A vehicle's steel lid is lifted off by four folding handles. This cross member under the lid carries two of them and hides them when folded.

Datum: the middle of the lid's underside above the member; x across, z up.

- Two handles, each on two M4 screws at x 120 and 158, and at -120 and -158. Their bases are 72 × 20 mm; folded, they are 38 mm wide and 9.1 mm high.
- Folded handles must lie below the lid's underside.
- Each handle rises through an opening in the lid, 84 mm long across the vehicle and 46 mm wide, centred at x 132 and -132. The member's flanges must stand clear of it.
- The frame's side plates are 5 mm thick with inner faces at x ±202. Each has a notch 64 mm wide, its floor at z -12, in which the member rests.
- The lid's skirts begin at x ±208.
- The lid weighs about 11 kg. If only two handles are used, each takes 60 N.
- 240 a year.

A channel open towards the lid does both jobs: its floor holds the handles and its flanges stiffen the sheet above. I fold it from 2 mm DC01, the sort of sheet that welds readily to a steel lid.

It is 12 mm deep, so its floor rests on the notches while its flanges touch the lid. Above the floor 10 mm remain, and a 9.1 mm handle lies just under the lid. At 60 mm wide it has 56 mm between its flanges, which clears the folded handle and leaves 5 mm on each side of the lid's 46 mm opening, and it has 2 mm to spare on each side of the notch for errors in the welded frame.

The length of 411 mm puts 3.5 mm of each end on the side plates and stays 2.5 mm short of the skirts. The four screw holes are 4.5 mm.

The part in CadQuery (millimetres):

```python
"""Ring pocket. The rib that carries two rings. They are handles, and lift the deck alone.

Here z = 0 is the underside of the floor; the underside of the deck, the brief's lid, is at z 12.
"""

import cadquery as cq

SKIN = 2
RING_AT = (132, -326)
RIB_L = 411
RIB_DEEP = 12
POCKET_W = 60
RING_SCREWS = [(-12, 0), (26, 0)]
CLEAR = {3: 3.4, 4: 4.5, 5: 5.5, 6: 6.6, 8: 9}  # ISO 273, medium


def rib(width):
    """A channel that is stitched under the deck and rests in notches of the rails.

    Bends have an inside radius of one thickness.
    """
    inside = (
        cq.Workplane("XY", origin=(0, 0, SKIN))
        .box(RIB_L, width - 2 * SKIN, RIB_DEEP - SKIN, centered=(True, True, False))
        .edges("|X and <Z")
        .fillet(SKIN)
    )
    return (
        cq.Workplane("XY")
        .box(RIB_L, width, RIB_DEEP, centered=(True, True, False))
        .edges("|X and <Z")
        .fillet(2 * SKIN)
        .cut(inside)
    )


screws = [(side * (RING_AT[0] + x), y) for side in (1, -1) for x, y in RING_SCREWS]

pocket = rib(POCKET_W).cut(
    cq.Workplane("XY").pushPoints(screws).circle(CLEAR[4] / 2).extrude(SKIN)
)

result = pocket
```
